Fitters must see the order of the four conductors at each end of a busway section before they join it to the next one. The marking goes on the flat, powder-coated front cover. There, 150 mm is free between the bolt heads and at least 80 mm between the other labels and the cover's end. It should be readable from a couple of metres, stay on a warm surface indoors for years, and add no edge that catches a sleeve. That makes 3,000 a year.

Four letters in a row suit a long, low strip. At 136 x 27 mm each conductor gets a field 34 mm wide, with height for a letter of about 20 mm, which reads easily at two metres. The strip leaves 7 mm to the bolt heads on each side, so it can be placed by eye.

I choose self-adhesive polyester film, 0.2 mm thick. It bears the cover's warmth better than vinyl, which shrinks, and it is too thin to catch on anything. An engraved plate could be stuck on too, but it is usually about 1.5 mm thick, and that edge can catch a sleeve. The corners are rounded to 1 mm, because sharp ones lift first. A steel-rule die cuts the outline, and it costs little enough for this number.

The model, in CadQuery:

```python
"""Phase label."""

import cadquery as cq

FILM, LABEL_W, LABEL_R = 0.2, 136, 1
PHASE_LABEL_H = 27
height = PHASE_LABEL_H

result = (
    cq.Workplane("XY")
    .rect(LABEL_W, height)
    .extrude(FILM)
    .edges("|Z")
    .fillet(LABEL_R)
)
```
